The upper roller bed of a lift carriage has 19 rollers of 60 mm diameter at 80 mm pitch, placed evenly about the middle, and needs a side member at each end of the rollers. The rollers have spring-loaded hexagon axles, 11 mm across flats, that must not turn, and the roller bodies stop at least 35 mm short of the member's outer face; that face is carried only by two upright strips, from 370 to 430 mm either side of the middle. A loaded tray of 500 kg rolls on over the end, half of its weight on each member, the bed may be up to 1,620 mm long, and 60 members are made a year.

Nineteen accurate hexagon holes in a row suit a laser, so the member is a folded channel of 4 mm mild steel, 1,600 mm long and 100 mm high. The holes are 11.5 mm across flats. They keep the axles from turning, and a roller's sprung axle snaps in with no nut.

The 30 mm flanges point toward the rollers and end at least 5 mm before them. This leaves the outer face flat for the two strips that it is welded to.

The ends overhang. As the hardest case, put one side's whole 2.45 kN on the last roller, 720 mm from the middle and 290 mm past the support: 711 Nm. The channel's modulus is about 15,000 mm³, so the stress stays under 50 MPa. The holes lie at mid-height, where bending hardly matters.

The model, in CadQuery:

```python
"""Carriage upper frame."""

import math

import cadquery as cq

ROLLER_PITCH = 80
AXLE_HOLE = 11.5
TIERS = (90, 340)
FRAME_H = 100
FRAME_FLANGE = 30
FRAME_T = 4
BED_L = {"Landing": 1300, "Carriage": 1600}
BED_END = {"Landing": 600, "Carriage": 720}  # outermost rollers
RETURN_BAYS = {"Landing": 5, "Carriage": 4}


def roller_xs(bed, tier):
    """Roller positions: close-set under loaded trays, wider under empty ones."""
    end, bays = BED_END[bed], RETURN_BAYS[bed]
    if tier == TIERS[1]:
        return list(range(-end, end + 1, ROLLER_PITCH))
    return [-end, *((end - ROLLER_PITCH) * (2 * n - bays) / bays for n in range(bays + 1)), end]


bed = "Carriage"
tier = TIERS[1]

# Folded channel, open towards -Y, with bends of inside radius FRAME_T
inside = (
    cq.Workplane("XY", origin=(0, -FRAME_FLANGE, 0))
    .box(BED_L[bed], FRAME_FLANGE - FRAME_T, FRAME_H - 2 * FRAME_T, centered=(True, False, True))
    .edges("|X and >Y")
    .fillet(FRAME_T)
)
frame = (
    cq.Workplane("XY", origin=(0, -FRAME_FLANGE, 0))
    .box(BED_L[bed], FRAME_FLANGE, FRAME_H, centered=(True, False, True))
    .edges("|X and >Y")
    .fillet(2 * FRAME_T)
    .cut(inside)
)

# Hexagonal axle holes, AXLE_HOLE across flats
axle_holes = (
    cq.Workplane("XZ")
    .pushPoints([(x, 0) for x in roller_xs(bed, tier)])
    .polygon(6, AXLE_HOLE / math.cos(math.pi / 6))
    .extrude(FRAME_T)
)

result = frame.cut(axle_holes)
```
